This is the heated upper half of a waffle iron for five hearts, 198 mm across and 13 mm thick, worked with metal forks. From the waffle's centre in the parting plane, the lower plate's rim reaches 4 mm up, at 109 to 114 mm radius. The hinge axis lies 138 mm back and 4.8 mm up, between lugs whose inner faces are 62.3 mm either side. Two M6 x 1 shoulder pins screw in there; a brake turns each with 1.2 N m. At 100° open, stops on the lower casting meet this plate 28 mm beyond the axis along the plate, with up to an estimated 1,500 N per hinge if flung. An 8 mm, 800 W tubular heater is clamped behind by M5 screws at (±52, ±42) mm, and an earth lead by one at (52, 0). The cover's M5 spacers stand at (±92, ±82) mm, 26.5 mm up. Yearly need: 1,500.

Forks would wear through a coating, so the plate is grey iron seasoned with oil. It is sand cast without cores and milled on the back.

The hearts are 6.5 mm deep, half the waffle, with studs 4.2 mm high. A groove takes the lower rim with 1.5 mm to spare on each side of its top. The pins' holes lie only 4 mm from this plate's own parting plane, 0.8 mm less than the hinge axis is up, so the shut lid rests on the rim's front and steam leaves behind.

Behind a 5 mm floor, a 5 mm skirt gives depth without a solid slab's weight. The heater lies in a channel 8.1 mm wide and 7.7 mm deep, so it stands 0.3 mm proud and the clamp presses on it. Nine ribs, 11 mm wide, join this bed to the bosses and spacer lugs and feed them while the iron freezes.

The hinge arms are 13 mm wide, 0.3 mm clear of the lugs. Their heels reach the stops. An M4 hole in each arm's back takes a set screw that locks the pin against the brake.

The part in FreeCAD (millimetres):

```python
"""Upper plate, drawn baking face up, so upside down from its place in the shut iron.

z = 0 is its parting plane, at the crest of the hearts' bead; what the brief calls up is -z here.
The hinge lies toward +y, and +x is the user's left.
"""

from math import acos, atan2, copysign, cos, degrees, hypot, pi, radians, sin, tan

import FreeCAD as App
import Part
from FreeCAD import Vector

PLATE = 250
UPPER_R = 23
PLATE_T = 5
EDGE_R = 2
DRAFT = 2
UPPER_Z = -4
LAND_Z = -2
FLOOR_Z = -6.5
SKIRT_Z = -26.5
LAND_R, GROOVE_R, RING_R = 107, 116, 120
HEARTS, LOBE_AT, LOBE_R, BEAD_W, STUD_PITCH, STUD_H = 5, 76, 24, 2.4, 10.7, 4.2
SKIRT, SKIRT_WALL = 219, 5
HINGE_Y = 138
KNUCKLE_R = 8.5
LUG_W = 13
PAD_W = 19
INNER_X = 55.5
HEEL = 28
ARM_BACK = 9.5
GATE_W = 60
PIN_THREAD = 6
PIN_LOCK_D = 4
HEATER_D = 8
RUN_X = 28
RUN_Y = 84
RUN_R = 22
END_X = 76
END_Y = 70
BED_W, CHANNEL_W, CHANNEL_Z, BOSS_D = 15.5, HEATER_D + 0.1, FLOOR_Z - PLATE_T, 12
SQUEEZE = 0.3  # the heater's sheath stands this much proud of the milled seat, so the screws' whole pull presses it into its channel
CLAMP_Z = CHANNEL_Z - HEATER_D
SEAT_Z, LANE_X = CLAMP_Z + SQUEEZE, (RUN_X + END_X) / 2
SPACERS, CLAMP_SCREWS = ([(i * x, j * y) for i in (-1, 1) for j in (-1, 1)] for x, y in ((92, 82), (LANE_X, 42)))
RIB_W, RIB_Z = 11, CLAMP_Z + 2  # the feed ribs stay as cast, clear of the clamp plate
EARTH_AT, SPACER_DEPTH, SEAT_DEPTH = (LANE_X, 0), 12, 9.2
BOSSES = [*CLAMP_SCREWS, EARTH_AT]
UP = Vector(0, 0, 1)


def turned(*outline):
    """A round body about z from (radius, z) corners."""
    corners = [Vector(r, 0, z) for r, z in outline]
    return Part.Face(Part.makePolygon([*corners, corners[0]])).revolve(Vector(), UP, 360)


def frustum(low, high):
    """A flat-sided body between two outlines."""
    return Part.makeLoft([Part.makePolygon([*corners, corners[0]]) for corners in (low, high)], True, True)


def rectangle(w, h, z):
    """The corners of a centred rectangle."""
    return [Vector(i * w / 2, j * h / 2, z) for i, j in ((-1, -1), (1, -1), (1, 1), (-1, 1))]


def drafted_arms(outline, height, taper):
    """Arms about a core, narrowing upward from z = 0, with round corners between them.

    The outline runs counterclockwise, and every third corner is one between two arms.
    """
    inset = height * tan(radians(taper))
    corners = [Vector(x, y, 0) for x, y in outline]
    inner = corners[2::3]
    core = Part.Face(Part.makePolygon([*inner, inner[0]])).extrude(UP * height)
    cones = [
        Part.makeCone(0, inset, height, Vector(c.Length, 0, 0)).rotated(Vector(), UP, degrees(atan2(c.y, c.x)))
        for c in inner
    ]
    arms = []
    for i in range(0, len(corners), 3):
        a, b, c, d = corners[i - 1], corners[i], corners[i + 1], corners[i + 2]
        side = (d - a) * (inset / (d - a).Length)
        end = (b - a) * (inset / (b - a).Length)
        top = [a + side, b + side - end, c - side - end, d - side]
        arms.append(frustum([a, b, c, d], [p + UP * height for p in top]))
    return core.cut(cones).multiFuse(arms).removeSplitter()


def rounded(arcs, grow, z):
    """A closed wire at z of arcs joined by lines, moved outward by grow.

    Each arc is (x, y, radius, from, to), counterclockwise where the outline bulges.
    """
    points = []
    for x, y, r, a, b in arcs:
        r += grow if b > a else -grow
        points.append([Vector(x + r * cos(radians(t)), y + r * sin(radians(t)), z) for t in (a, (a + b) / 2, b)])
    edges = []
    for arc, following in zip(points, points[1:] + points[:1]):
        edges.append(Part.Arc(*arc).toShape())
        edges.append(Part.LineSegment(arc[2], following[0]).toShape())
    return Part.Wire(edges)


def mirrored(arcs):
    """The arcs, then their mirror images across x = 0."""
    return [*arcs, *[(-x, y, r, 180 - b, 180 - a) for x, y, r, a, b in arcs[::-1]]]


def four_quarters(arcs):
    """The arcs of one quarter, repeated all round."""
    half = mirrored(arcs)
    return [*half, *[(-x, -y, r, a + 180, b + 180) for x, y, r, a, b in half]]


def lobes(low_r, high_r, low_z, high_z):
    """A ring of cones, one for each lobe."""
    cone = Part.makeCone(low_r, high_r, high_z - low_z, Vector(-LOBE_AT, 0, low_z))
    return [cone.rotated(Vector(), UP, i * 180 / HEARTS) for i in range(2 * HEARTS)]


def half_waffle():
    """The room for the batter: ten lobes, less the dividing ribs and the pyramid studs."""
    half = radians(180 / HEARTS)
    across, along, full = STUD_PITCH / (2 * cos(half)), STUD_PITCH / (2 * sin(half)), 0.9
    spots = [((i - j) * across, -(i + j + 1.3) * along) for i in range(9) for j in range(9)]
    lobe_x, lobe_y = LOBE_AT * sin(half / 2), -LOBE_AT * cos(half / 2)
    spots = [(x, y) for x, y in spots if hypot(x, y) < LOBE_AT - 8 or hypot(abs(x) - lobe_x, y - lobe_y) < LOBE_R - 1]

    waffle = turned((0, FLOOR_Z), (LOBE_AT - 6, FLOOR_Z), (LOBE_AT - 4, 0), (0, 0))
    waffle = waffle.multiFuse(lobes(LOBE_R - 3, LOBE_R - BEAD_W / 2, FLOOR_Z, 0)).removeSplitter()

    # the dividing ribs, as one star
    rib_w = 4
    tip_r, tip_turn = hypot(LOBE_AT, rib_w / 2), atan2(rib_w / 2, LOBE_AT)
    star = []
    for i in range(HEARTS):
        angle = pi / 2 + 2 * half * i
        for r, a in ((tip_r, angle - tip_turn), (tip_r, angle + tip_turn), (rib_w / 2 / sin(half), angle + half)):
            star.append((r * cos(a), r * sin(a)))
    ribs = drafted_arms(star, LAND_Z - FLOOR_Z, 10).translated(Vector(0, 0, FLOOR_Z))

    # the studs' sides slope at 45 degrees
    base = [Vector(full * across, 0, 0), Vector(0, full * along, 0), Vector(-full * across, 0, 0), Vector(0, -full * along, 0)]
    top = 1 - STUD_H / (full * STUD_PITCH / 2)
    stud = frustum(base, [p * top + UP * STUD_H for p in base])
    studs = [
        stud.translated(Vector(x, y, FLOOR_Z)).rotated(Vector(), UP, i * 360 / HEARTS)
        for i in range(HEARTS)
        for x, y in spots
    ]
    return waffle.cut(ribs).cut(studs)


HALF_RUN = [
    (RUN_X - RUN_R, RUN_Y - RUN_R, RUN_R, 90, 0),
    (RUN_X + RUN_R, RUN_R - RUN_Y, RUN_R, 180, 270),
    (END_X - RUN_R, RUN_R - RUN_Y, RUN_R, 270, 360),
    (END_X, END_Y, 0, 0, 180),
    (END_X - RUN_R, RUN_R - RUN_Y, RUN_R, 360, 270),
    (RUN_X + RUN_R, RUN_R - RUN_Y, RUN_R, 270, 180),
    (RUN_X - RUN_R, RUN_Y - RUN_R, RUN_R, 0, 90),
]
HEATER_RUN = mirrored(HALF_RUN)


def heater_track(width, z):
    """The outline of a band along the heater, with round ends."""
    return rounded(HEATER_RUN, width / 2, z)


def feed_ribs(plate, runs, back_z):
    """Each runs from the heater's bed to a heavy place, and feeds it while the iron freezes"""
    rise = back_z - RIB_Z
    spread = 2 * rise * tan(radians(5))
    ribs = []
    for (x1, y1), (x2, y2) in runs:
        angle = degrees(atan2(y2 - y1, x2 - x1))
        slot = [(x2, y2, 0, angle - 90, angle + 90), (x1, y1, 0, angle + 90, angle + 270)]
        ribs.append(
            Part.makeLoft([rounded(slot, RIB_W / 2, RIB_Z), rounded(slot, (RIB_W + spread) / 2, back_z)], True, True)
        )
    return plate.multiFuse(ribs).removeSplitter()


def plate_blank():
    """Flange, skirt and, behind, the heater's bed, the bosses and their ribs."""
    back_z, inside = FLOOR_Z - PLATE_T, SKIRT - 2 * SKIRT_WALL
    under_z = UPPER_Z - PLATE_T
    plate = Part.makeBox(PLATE, PLATE, PLATE_T, Vector(-PLATE / 2, -PLATE / 2, under_z))
    plate = plate.makeFillet(UPPER_R, [e for e in plate.Edges if e.BoundBox.ZLength > 1])
    plate = plate.makeFillet(EDGE_R, [e for e in plate.Edges if e.BoundBox.ZLength < 1])
    # the gate, milled flush
    gate = Part.makeBox(GATE_W, 4, PLATE_T, Vector(-GATE_W / 2, PLATE / 2 - 4, under_z))

    skirt_h = under_z - SKIRT_Z
    spread = skirt_h * tan(radians(DRAFT))
    rim = four_quarters([(SKIRT / 2 - 10, SKIRT / 2 - 10, 10, 0, 90)])
    skirt = Part.makeLoft([rounded(rim, 0, SKIRT_Z), rounded(rim, spread, under_z)], True, True)
    reach = SKIRT / 2 + 2
    plate = plate.multiFuse([gate, skirt]).removeSplitter()
    root = App.BoundBox(-reach, -reach, under_z - 0.5, reach, reach, under_z + 0.5)
    plate = plate.makeFillet(3, [e for e in plate.Edges if root.isInside(e.BoundBox)])

    # the spacers' lugs run in from the skirt's sides
    x, y = SPACERS[-1]
    corner_r, lug_r = 6, BOSS_D / 2
    corner = inside / 2 - corner_r
    mouth = four_quarters(
        [
            (corner, y - lug_r - corner_r, corner_r, 0, 90),
            (x, y, lug_r, 270, 90),
            (corner, y + lug_r + corner_r, corner_r, 270, 360),
            (corner, corner, corner_r, 0, 90),
        ]
    )
    inset = (back_z - SKIRT_Z) * tan(radians(DRAFT))
    hollow = Part.makeLoft([rounded(mouth, 0, SKIRT_Z), rounded(mouth, -inset, back_z)], True, True)
    hollow = hollow.makeFillet(3, [e for e in hollow.Edges if e.BoundBox.ZMin > back_z - 1])
    plate = plate.cut(hollow)

    bed_h = back_z - SEAT_Z
    bed = Part.makeLoft(
        [heater_track(BED_W, back_z), heater_track(BED_W - 2 * bed_h * tan(radians(5)), SEAT_Z)], True, True
    )
    boss = turned((0, SEAT_Z), (BOSS_D / 2, SEAT_Z), (BOSS_D / 2 + 1, back_z), (0, back_z))
    # each boss turns its seam to its rib
    bosses = [boss.rotated(Vector(), UP, 180 if x > 0 else 0).translated(Vector(x, y, 0)) for x, y in BOSSES]
    plate = plate.multiFuse([bed, *bosses])
    plate = feed_ribs(plate, [((copysign(RUN_X, x), y), (x, y)) for x, y in BOSSES], back_z)
    level = App.BoundBox(-reach, -reach, back_z - 1, reach, reach, back_z + 1)
    ceiling = [f for f in plate.Faces if level.isInside(f.BoundBox)][0]
    inner_wires = [w for w in ceiling.Wires if not w.isSame(ceiling.OuterWire)]
    plate = plate.makeFillet(2, [edge for wire in inner_wires for edge in wire.Edges])
    return feed_ribs(plate, [((copysign(END_X, x), copysign(END_Y, y)), (x, y)) for x, y in SPACERS], back_z)


def hinge_lug(outline, width, axis_z, parting_z):
    """A knuckle on its web, drafted from the parting, with a milled thrust pad on each side."""
    depth, web_l = 25, 90
    web, pad = (width - 1, web_l), (width + 4, PAD_W)
    a, b, p, q = web[0] / 2, pad[0] / 2, PAD_W / 2, web_l / 2
    cross = [(b, -p), (b, p), (a, p), (a, q), (-a, q), (-a, p), (-b, p), (-b, -p), (-a, -p), (-a, -q), (a, -q), (a, -p)]
    shrink = 2 * depth * tan(radians(DRAFT))
    lower = [frustum(rectangle(w - shrink, h - shrink, -depth), rectangle(w, h, 0)) for w, h in (web, pad)]
    lug = drafted_arms(cross, depth, DRAFT).multiFuse(lower).removeSplitter()
    lug = lug.translated(Vector(0, HINGE_Y, parting_z))
    corners = [Vector(-width / 2, HINGE_Y + y, axis_z + z) for y, z in outline]
    side = Part.Face(Part.makePolygon([*corners, corners[0]])).extrude(Vector(width, 0, 0))
    knuckle = Part.makeCylinder(KNUCKLE_R, width, Vector(width / 2, HINGE_Y, axis_z), Vector(-1, 0, 0))
    return lug.common(side.fuse(knuckle).removeSplitter())


def tapped(d, depth):
    """A blind thread with its drill point, upward from z = 0."""
    return turned((0, 0), (d / 2, 0), (d / 2, depth), (0.42 * d, depth), (0, depth + d / 4))


def back_cuts(plate, screws):
    """The heater's round-bottomed channel and the M5 holes"""
    channel = Part.Face(heater_track(CHANNEL_W, CLAMP_Z)).extrude(UP * HEATER_D)
    channel = channel.makeFillet(HEATER_D / 2, [e for e in channel.Edges if e.BoundBox.ZMin > CHANNEL_Z - 1])
    plate = plate.cut(channel)
    for spots, z, depth in ((SPACERS, SKIRT_Z, SPACER_DEPTH), (screws, SEAT_Z, SEAT_DEPTH)):
        hole = tapped(5, depth)
        plate = plate.cut([hole.translated(Vector(x, y, z)) for x, y in spots])
    return plate


def upper_casting():
    heel = [(HEEL + 1, -PLATE_T / 2), (HEEL, KNUCKLE_R), (HEEL - 6, KNUCKLE_R), (HEEL - 9, KNUCKLE_R - 1)]  # it bears at its tip
    arm = [(-42, 2), (-42, 0), (-30, -16), (-4, -ARM_BACK), (4, -ARM_BACK), *heel, (-3.5, KNUCKLE_R - 1), (-13, 3.5), (-22, 2)]
    plate = plate_blank()
    land = turned((0, UPPER_Z), (RING_R + 0.5, UPPER_Z), (RING_R - 0.5, LAND_Z), (0, LAND_Z))
    land = land.rotated(Vector(), UP, degrees(acos(INNER_X / RING_R)))  # its seam runs into a hinge lug
    plate = plate.fuse(land)
    plate = plate.multiFuse(lobes(LOBE_R + BEAD_W, LOBE_R + BEAD_W / 2, LAND_Z, 0))
    lug = hinge_lug(arm, LUG_W, UPPER_Z, UPPER_Z - PLATE_T / 2)
    plate = plate.multiFuse([lug.translated(Vector(x, 0, 0)) for x in (-INNER_X, INNER_X)]).removeSplitter()
    return plate.cut(
        turned((LAND_R + 0.5, UPPER_Z), (GROOVE_R - 0.5, UPPER_Z), (GROOVE_R + 0.5, LAND_Z), (LAND_R - 0.5, LAND_Z))
    )


plate = back_cuts(upper_casting(), BOSSES)
plate = plate.cut(Part.makeCylinder(PIN_THREAD / 2, PLATE, Vector(-PLATE / 2, HINGE_Y, UPPER_Z), Vector(1, 0, 0)))
for x in (-INNER_X, INNER_X):
    plate = plate.cut(Part.makeCylinder(PIN_LOCK_D / 2, ARM_BACK, Vector(x, HINGE_Y, UPPER_Z - ARM_BACK)))
plate = plate.cut(half_waffle())

result = plate
Part.show(result)
```
